This is the main lengthwise member of a small toy tractor that children bolt together. Positions are measured forward from the rear axle, on a 12.7 mm grid.

- M4 screws pass vertically at 0 (rear cross member below), 76.2 (a dummy lever on top), 101.6 and 127 mm (motor bracket below).
- M4 screws pass crossways at mid height at 63.5 mm (a steel strap over the top) and 165.1 mm (front fork, one strip each side).
- The strap is 12.53 mm wide inside, with 1 mm inside bend radii, and its underside lies 6.27 mm above its screw's axis. The fork strips clamp on the side faces.
- A hand presses down with 50 N at 38.1 mm, which bends this member there with up to 1,700 N·mm.
- Other models in the range should be able to use it, so spare holes on the grid are welcome.
- Indoor use, repeated assembly, light weight.
- 12,000 a year.

The hand bends the beam with 1,700 N·mm. A solid plastic bar would carry it easily, but 12.5 mm of thickness cools slowly and sinks. I mould the beam in ABS, cored from below, with 1.6 mm walls. At the crossways hole under the hand the stress is 1,700 × 8.2/787 = 17.7 MPa, against about 40 at yield.

The section is 12.5 mm square, which just enters the strap, and 1 mm rounded edges clear the strap's bends. Fifteen holes take turns, eight crossways and seven upright, so screws in the two directions never meet.

Clamping would crush an open channel. A 6.8 mm sleeve therefore carries each upright screw down to the lower face, and 1 mm ribs beside the crossways holes keep the walls apart. The core has 0.6 degrees of draft. The outer sides have none, so slides form them and the strips lie flat. A fine seam line and a round spot mark the surface.

The part in build123d (millimetres):

```python
"""Spine. +X is forward, and x = 0 is the beam's middle, 76.2 mm forward of the rear axle; z = 0 is the lower face."""

from math import copysign, radians, tan
from build123d import *

PITCH = 12.7
HOLE = 4.2
BEAM, BEAM_EDGE = 12.5, 1  # the edges clear the inside of the strap's bends
SPINE_HOLES = 15
BEAM_WALL, BEAM_SLEEVE, BEAM_RIB, BEAM_RIB_AT = 1.6, 6.8, 1, 3.4  # cored from below, with sleeves and ribs
DRAFT, CORE_DRAFT = 1, 0.6
SEAM_W = 0.4
MARK_DEPTH = 0.1
SPOT_D = 4.5


def row(count):
    return [(i - (count - 1) / 2) * PITCH for i in range(count)]


SIDES = (-1, 1)
ON_BASE = (Align.CENTER, Align.CENTER, Align.MIN)


def beam_length(holes):
    return (holes - 1) * PITCH + BEAM


def beam_outside(holes):
    """Along X, standing on z = 0; only the ends have draft."""
    length = beam_length(holes)
    with BuildPart() as bar:
        with BuildSketch(Plane.XZ):
            Trapezoid(length, BEAM, 90 - DRAFT, align=(Align.CENTER, Align.MIN))
        extrude(amount=BEAM / 2, both=True)
        fillet(bar.edges().filter_by(lambda edge: edge.center().Z > 0), BEAM_EDGE)
    return bar.part


def beam_room(holes, uprights, crossways):
    """The hollow under a beam. A sleeve carries each upright screw, and ribs beside each crossways hole keep the walls apart"""
    depth = BEAM - BEAM_WALL
    flare = depth * tan(radians(CORE_DRAFT))
    ribs = uprights + [x + side * BEAM_RIB_AT for x in crossways for side in SIDES if abs(x + side * BEAM_RIB_AT) < row(holes)[-1]]
    with BuildPart() as room:
        with BuildSketch():
            Rectangle(beam_length(holes) - 2 * BEAM_WALL, BEAM - 2 * BEAM_WALL)
        extrude(amount=depth, taper=CORE_DRAFT)
        with Locations([(x, 0) for x in uprights]):
            Cone(BEAM_SLEEVE / 2, BEAM_SLEEVE / 2 + flare, depth, align=ON_BASE, mode=Mode.SUBTRACT)
        with BuildSketch(Plane.XZ):
            with Locations([(x, depth) for x in ribs]):
                Trapezoid(BEAM_RIB + 2 * flare, depth, 90 - CORE_DRAFT, rotation=180, align=(Align.CENTER, Align.MIN))
        extrude(amount=BEAM / 2, both=True, mode=Mode.SUBTRACT)
        for x in {row(holes)[0], row(holes)[-1]} & set(uprights):  # a sleeve at the end is tied to the end wall
            with BuildSketch(Plane.YZ.offset(x)):
                with Locations((0, depth)):
                    Trapezoid(BEAM_RIB + 2 * flare, depth, 90 - CORE_DRAFT, rotation=180, align=(Align.CENTER, Align.MIN))
            extrude(amount=copysign(BEAM / 2, x), mode=Mode.SUBTRACT)
        fillet(room.edges().group_by(Axis.Z)[-1], BEAM_WALL / 4)
    return room.part


def seam(holes):
    """A fine line round a beam at half its height."""
    length = beam_length(holes) - BEAM * tan(radians(DRAFT))
    with BuildPart() as line:
        with BuildSketch(Plane.XY.offset(BEAM / 2)):
            Rectangle(length + 2, BEAM + 2)
            RectangleRounded(length - 2 * MARK_DEPTH, BEAM - 2 * MARK_DEPTH, BEAM_EDGE - MARK_DEPTH, mode=Mode.SUBTRACT)
        extrude(amount=SEAM_W / 2, both=True)
    return line.part


def spine_outside():
    bar, line = beam_outside(SPINE_HOLES), seam(SPINE_HOLES)
    with BuildPart() as outside:
        add(bar)
        add(line, mode=Mode.SUBTRACT)
        with BuildSketch(Plane.XZ.offset(BEAM / 2)):
            with Locations((row(SPINE_HOLES)[1], BEAM / 2)):
                Circle(SPOT_D / 2)
        extrude(amount=-MARK_DEPTH, mode=Mode.SUBTRACT)
    return outside.part


def beam(outside, holes, uprights, crossways):
    room = beam_room(holes, uprights, crossways)
    with BuildPart() as part:
        add(outside)
        add(room, mode=Mode.SUBTRACT)
        with Locations([(x, 0) for x in uprights]):
            Cone(HOLE / 2 + BEAM * tan(radians(CORE_DRAFT)), HOLE / 2, BEAM, align=ON_BASE, mode=Mode.SUBTRACT)
        with Locations(Plane.XZ), Locations([(x, BEAM / 2) for x in crossways]):
            Cylinder(HOLE / 2, BEAM, mode=Mode.SUBTRACT)
    return part.part


SPINE = (SPINE_HOLES, row(SPINE_HOLES)[1::2], row(SPINE_HOLES)[::2])  # upright and crossways holes take turns

result = beam(spine_outside(), *SPINE)
```
